Design the body-side half of a drone's hand-operated arm joint. Distances run inward from its outer face, the datum.

- The arm's plug is 24.94 mm in diameter and 40 mm long, but 26.9 mm over its first 10.5 mm. Its flange, 31.8 mm across, seats on the datum.
- An O-ring at 19 mm seals in a 25 mm bore.
- Two 3 mm dowels at 8.5 mm reach 15.5 mm from the axis: one on top, one to the right looking outward.
- The arm's collar has an M34 × 1.5 thread.
- A connector sits at 43.5 mm: flange 24 × 1.5 mm, body 19.6 mm, keyed on top by an M2.5 screw at 52 mm. Its leads leave inward.
- Two plates, 30 mm apart, hold the socket with M4 screws at 114 and 148 mm.
- From 19 to 47 mm, a cover with a 30 mm bore surrounds it; further in there is more room.
- The rotor pulls up with 49 N, 358 mm outside the datum.
- 450 a year, outdoors.

Nearly everything here is round about one axis, so I turn it from 6061 bar, from both ends, then mill the flats and slots.

The mouth is 27 mm wide and 12 mm deep, then narrows at 20° to the 25 mm bore. The dowel slots stay in the mouth, so the O-ring never touches their edges. The slots are 3.1 mm wide with flared entries, and 11 mm deep, so the flange seats before the dowels bottom.

The M34 thread has five turns. Behind it the neck is 29.6 mm, just inside the cover. At 43.5 mm the bore steps to 20 mm, which leaves a shoulder for the connector's flange. Further in, a 14 mm way takes the leads.

Flats 30 mm apart meet the plates. Between the two screw stations a 24 mm waist saves weight. Bending there is at most 49 × 0.472 = 23 N m, or about 19 MPa.

The model, in build123d:

```python
"""Arm socket: its outer face on z = 0, its inner end toward -z, its top toward -x. R is a distance from the aircraft's centre."""

import math
from build123d import *

JOINT_R = 242  # where the plug's flange meets the socket
LEAD_IN = 0.5
PLATE_IN = 15  # inner faces, above and below the arms' axes
THREAD_D, THREAD_PITCH, THREAD_TURNS = 34, 1.5, 5  # M34 x 1.5
THREAD_START = -7.5
THREAD_END = THREAD_START - THREAD_TURNS * THREAD_PITCH
SOCKET_R = 88  # inner end
SOCKET_LAND, SOCKET_SCREW_R = 12, (94, 128)
SOCKET_WAIST, SOCKET_NECK, SOCKET_RAMP = 24, 29.6, 4  # the neck lies just inside the cover; on sockets of the other hand it also carries a mast, clamped on round the cover
SOCKET_BORE, SOCKET_DEEP, SOCKET_CORE, SOCKET_CORE_DEEP, SOCKET_WAY = 25, 43.5, 20, 100, 14
SOCKET_MOUTH, MOUTH_DEEP, RAMP_ANGLE = 27, 12, 20  # the key slots lie in a wider mouth, which the O-ring passes without touching
FLANGE_D = 31.8
KEY_SLOT, KEY_SLOT_DEEP, KEY_FLARE = 3.1, 11, 1.2
KEY_ANGLES = {-1: (0, 90), 1: (0, 120)}  # from upright, by the rotor's hand: an arm enters only a socket of its own hand, and only upright
RECEPTACLE_KEY_Z = -52
RECEPTACLE_KEY_SEAT = 13.1
RECEPTACLE_KEY_BORE = 5
KEY_SCREW_D = 2.5
UP = (Align.CENTER, Align.CENTER, Align.MIN)


def polar(r, angle):
    return r * math.cos(math.radians(angle)), r * math.sin(math.radians(angle))


def half_section(points):
    """A closed outline of (radius, z) points, to revolve about z."""
    with BuildSketch(Plane.XZ) as outline:
        with BuildLine():
            Polyline(*points, close=True)
        make_face()
    return outline.sketch


SOCKET_END = SOCKET_R - JOINT_R
SOCKET_LANDS = [(r - JOINT_R - SOCKET_LAND / 2, r - JOINT_R + SOCKET_LAND / 2) for r in SOCKET_SCREW_R]
SOCKET_NOSE = [(FLANGE_D / 2 - LEAD_IN, 0), (FLANGE_D / 2, -LEAD_IN), (FLANGE_D / 2, THREAD_START + 1.1), (THREAD_D / 2, THREAD_START),
               (THREAD_D / 2, THREAD_END), (SOCKET_NECK / 2, THREAD_END - SOCKET_RAMP), (SOCKET_NECK / 2, SOCKET_LANDS[1][1]), (THREAD_D / 2, SOCKET_LANDS[1][1])]
SOCKET_TAIL = [(THREAD_D / 2, SOCKET_LANDS[1][0]), (SOCKET_WAIST / 2, SOCKET_LANDS[1][0]), (SOCKET_WAIST / 2, SOCKET_LANDS[0][1]),
               (THREAD_D / 2, SOCKET_LANDS[0][1]), (THREAD_D / 2, SOCKET_END + LEAD_IN), (THREAD_D / 2 - LEAD_IN, SOCKET_END)]
RAMP = 1 / math.tan(math.radians(RAMP_ANGLE))  # length of a lead-in for each mm of radius
SOCKET_SEAT = [(SOCKET_MOUTH / 2 + LEAD_IN, 0), (SOCKET_MOUTH / 2, -LEAD_IN), (SOCKET_MOUTH / 2, -MOUTH_DEEP),
               (SOCKET_BORE / 2, -MOUTH_DEEP - (SOCKET_MOUTH - SOCKET_BORE) / 2 * RAMP), (SOCKET_BORE / 2, -SOCKET_DEEP), (SOCKET_CORE / 2, -SOCKET_DEEP)]
DRILL_POINT = 1 / math.tan(math.radians(59))  # depth of a 118 degree point for each mm of radius


def radial(angle, z):
    """A plane through the coupling's axis at z, that faces outward at that angle from upright."""
    return Plane(origin=(0, 0, z), x_dir=(*polar(1, angle + 90), 0), z_dir=(*polar(-1, angle), 0))


hand = -1

step = -SOCKET_CORE_DEEP - (SOCKET_CORE - SOCKET_WAY) / 2 * DRILL_POINT
way = [(SOCKET_WAY / 2 + 1, SOCKET_END), (SOCKET_WAY / 2, SOCKET_END + 1), (SOCKET_WAY / 2, step), (SOCKET_CORE / 2, -SOCKET_CORE_DEEP)]
with BuildPart() as socket:
    revolve(half_section(SOCKET_NOSE + SOCKET_TAIL + way + SOCKET_SEAT[::-1]), Axis.Z)
    with Locations(*[(side * (PLATE_IN + 5), 0, SOCKET_END) for side in (1, -1)]):
        Box(10, THREAD_D, SOCKET_LANDS[1][1] - SOCKET_END, align=UP, mode=Mode.SUBTRACT)  # flats for the plates
    with BuildSketch(Plane.YZ):
        with Locations(*[(0, r - JOINT_R) for r in SOCKET_SCREW_R]):
            Circle(2)  # M4
    extrude(amount=THREAD_D, both=True, mode=Mode.SUBTRACT)
    with BuildSketch(*[radial(angle, 0) for angle in KEY_ANGLES[hand]]):  # slots for the plug's dowels
        Rectangle(KEY_SLOT, 2 * KEY_SLOT_DEEP)
        RegularPolygon(KEY_SLOT / 2 + KEY_FLARE, 4)
    extrude(amount=THREAD_D, mode=Mode.SUBTRACT)
    with Locations(radial(0, RECEPTACLE_KEY_Z)):
        Cylinder(KEY_SCREW_D / 2, THREAD_D, align=UP, mode=Mode.SUBTRACT)  # M2.5
    with Locations(radial(0, RECEPTACLE_KEY_Z).offset(RECEPTACLE_KEY_SEAT)):
        Cylinder(RECEPTACLE_KEY_BORE / 2, THREAD_D, align=UP, mode=Mode.SUBTRACT)

result = socket.part
```
